- Bridge that holds a position sensor over the deck of an orchard vehicle.
- Datum: midway between the two feet, on the line that joins them.
- Feet: two pot magnets with upright posts, 250 mm apart, each with an M6 thread on top.
- Sensor: 420 g, 108 mm wide, with a flat base and four M4 threads 8 mm deep. They lie at ±30 mm along the line of the feet, 5 and 65 mm behind it. It is screwed on from below.
- Jolts of 5 g on rough ground.
- Outdoors, handled when the sensor is moved.
- 10 a year.

Feet and sensor all meet flat faces, so one flat plate joins them without a bend. I take 4 mm aluminium 5052, laser-cut and powder coated. An M4 × 10 screw then reaches 6 mm into the sensor's 8 mm thread.

The plate is deepest under the sensor, where it runs back to 86 mm to take the rear screws, and tapers toward both ends. Two windows a side lighten it. At the larger one about 26 mm of width remains. A 5 g jolt of sensor and plate puts 15 N on each foot, which makes some 15 MPa there.

The ends run on to ±168 mm, past the feet. Rim and windows are broken by 0.3 mm, since hands hold the plate there.

The model, in FreeCAD:

```python
"""Sensor truss."""

import math
import FreeCAD as App
import Part
from FreeCAD import Vector

CLEAR = {3: 3.4, 4: 4.5, 5: 5.5, 6: 6.6, 8: 9, 10: 11, 12: 13.5}
EDGE_BREAK = 0.3  # on the cut rims of plates and tubes that are too large to tumble; it is filed and brushed before they are coated
HEAD_SPAN = 336
HEAD_FEET = 250
TRUSS = 4
HEAD_SCREWS = (35, 60)


def square(x, y=None):
    return [(a * x / 2, b * (y or x) / 2) for a, b in ((1, 1), (-1, 1), (-1, -1), (1, -1))]


def outline(points):
    """The face inside a closed outline. A point's third number is the radius that rounds it."""
    arcs = []
    for before, point, after in zip([points[-1], *points], points, [*points[1:], points[0]]):
        here, radius = Vector(point[0], point[1], 0), point[2]
        back = (Vector(before[0], before[1], 0) - here).normalize()
        on = (Vector(after[0], after[1], 0) - here).normalize()
        half = back.getAngle(on) / 2
        reach = radius / math.tan(half)
        middle = here + (back + on).normalize() * (radius / math.sin(half) - radius)
        arcs.append((here + back * reach, middle, here + on * reach))
    edges = []
    for arc, following in zip(arcs, [*arcs[1:], arcs[0]]):
        edges.append(Part.Arc(*arc).toShape())
        edges.append(Part.LineSegment(arc[2], following[0]).toShape())
    return Part.Face(Part.Wire(edges))


def pierce(d, spots):
    """Cutters for round holes through the plate."""
    return [Part.makeCylinder(d / 2, thickness, Vector(x, y, 0)) for x, y in spots]


HEAD_SPOTS = [(x, y + HEAD_SCREWS[0]) for x, y in square(HEAD_SCREWS[1])]
HEAD_FEET_SPOTS = [(side * HEAD_FEET / 2, 0) for side in (-1, 1)]

thickness = TRUSS
up = Vector(0, 0, thickness)

tip = HEAD_SPAN / 2
plate = outline([(-tip, -10, 4), (tip, -10, 4), (tip, 8, 4), (52, 86, 6), (-52, 86, 6), (-tip, 8, 4)]).extrude(up)
cutters = []
for side in (-1, 1):
    for window in ([(58, 2), (98, 2), (88, 48), (58, 68)], [(107, 12), (142, 12), (99, 41)]):
        cutters.append(outline([(side * x, y, 2) for x, y in window]).extrude(up))
cutters += pierce(CLEAR[4], HEAD_SPOTS)
cutters += pierce(CLEAR[6], HEAD_FEET_SPOTS)
piece = plate.cut(cutters).Solids[0]

# the rims of the outline and the windows on both faces; the round holes stay sharp
rims = [
    edge
    for edge in piece.Edges
    if len(edge.Vertexes) > 1 and abs(edge.CenterOfMass.z - thickness / 2) > thickness / 4
]
result = piece.makeChamfer(EDGE_BREAK, rims)
Part.show(result)
```
